Sound reaches a robot's microphone through a 1.4 mm duct in its printed front and a 0.5 mm port in the circuit board behind. Between the duct's end and the board there is a gap of 1.4 mm, where the robot's own speaker and servos would leak in. This part closes the gap round the sound's path. The duct's end face is 4 mm wide; it reaches 4 mm above the duct's middle and much farther below. The board slides down into place along that face, with the part already on it. 400 a year, for indoor use.

To seal against a printed face, the part has to give. I choose self-adhesive foam, 2 mm thick, which the 1.4 mm gap squeezes by 30 %. It is stuck to the board and only pressed against the duct, so the board can still be taken out.

The outline is 4 × 6 mm: as wide as the duct's face, and 3 mm above and below the port, inside the 4 mm available. The hole is 1.5 mm, slightly larger than the duct, and leaves 1.25 mm of foam at the sides. The laser cuts outline and hole in one pass, which keeps them in line.

CAD program (CadQuery, mm):

```python
"""Microphone gasket."""

import cadquery as cq

MIC_GASKET = (4, 6)
MIC_GASKET_T = 2
MIC_GASKET_HOLE_D = 1.5

result = (
    cq.Workplane("XY")
    .rect(*MIC_GASKET)
    .extrude(MIC_GASKET_T)
    .edges("|Z")
    .fillet(1)
    .faces(">Z")
    .workplane()
    .hole(MIC_GASKET_HOLE_D)
)
```
